Between a robot's tool flange and the block that carries its grippers sits a spacer, which also centres the one on the other. Datum: the flange's face, z = 0, on its axis.

1. Flange: a pilot bore of 31.5 mm, 6 mm deep. Four M6 threads on a 50 mm circle at 45°.
2. Block: its face is at z 12, with a pilot bore of 31.5 mm, 5 mm deep.
3. Four M6 screws run from the block right through into the flange. So does a 6 mm dowel, fixed in the flange on the same circle at 0°.
4. Load: a 10 kg tool whose centre is 66 mm ahead of the flange.
5. Coolant, chips and repeated tool changes. Keep it light, as it counts as payload.
6. One per robot, 150 a year.

The static load is small, 10 × 9.81 × 0.066 = 6.5 N m, so weight and true running decide. I turn a disc from 6061-T6 and hard anodise it, because the faces and spigots must survive tool changes among chips.

The disc is 12 mm thick and 70 mm across, which leaves 6.7 mm of metal outside the screw holes. A spigot stands on each side, 31.47 mm across for the 31.5 mm bores. Both are 4 mm long, so they end 2 mm short of the flange's floor and 1 mm short of the block's, and the flat faces do the seating. A 12 mm bore through the middle takes out weight.

The screws pass through 6.6 mm holes. The dowel's hole is 6.1 mm: the spigots centre the tool, and the pin only has to set its angle.

The model, in CadQuery:

```python
"""Adapter."""

import cadquery as cq

EDGE = 0.5  # lead-in on spigots and bores
PLAY = 0.03
CLEAR = {3: 3.4, 4: 4.5, 5: 5.5, 6: 6.6, 8: 9, 10: 11}
ISO_CIRCLE = 50
ISO_PILOT = 31.5
CENTRE_BORE = 12
ADAPTER_D, ADAPTER_T = 70, 12


def make_adapter():
    spigot = (ISO_PILOT - PLAY) / 2
    disc = cq.Workplane("XY").circle(ADAPTER_D / 2).extrude(ADAPTER_T).edges("%CIRCLE").chamfer(EDGE)
    spigots = cq.Workplane("XY", origin=(0, 0, -4)).circle(spigot).extrude(ADAPTER_T + 8)
    body = (
        disc.union(spigots)
        .faces(">Z").workplane(origin=(0, 0, 0)).hole(CENTRE_BORE)
        .faces("<Z or >Z").edges().chamfer(EDGE)
    )
    top = cq.Workplane("XY", origin=(0, 0, ADAPTER_T))
    return (
        body.copyWorkplane(top)
        .polarArray(ISO_CIRCLE / 2, 45, 360, 4)
        .hole(CLEAR[6], ADAPTER_T)
        .copyWorkplane(top)
        .pushPoints([(ISO_CIRCLE / 2, 0)])
        .hole(6.1, ADAPTER_T)
    )


result = make_adapter()
```
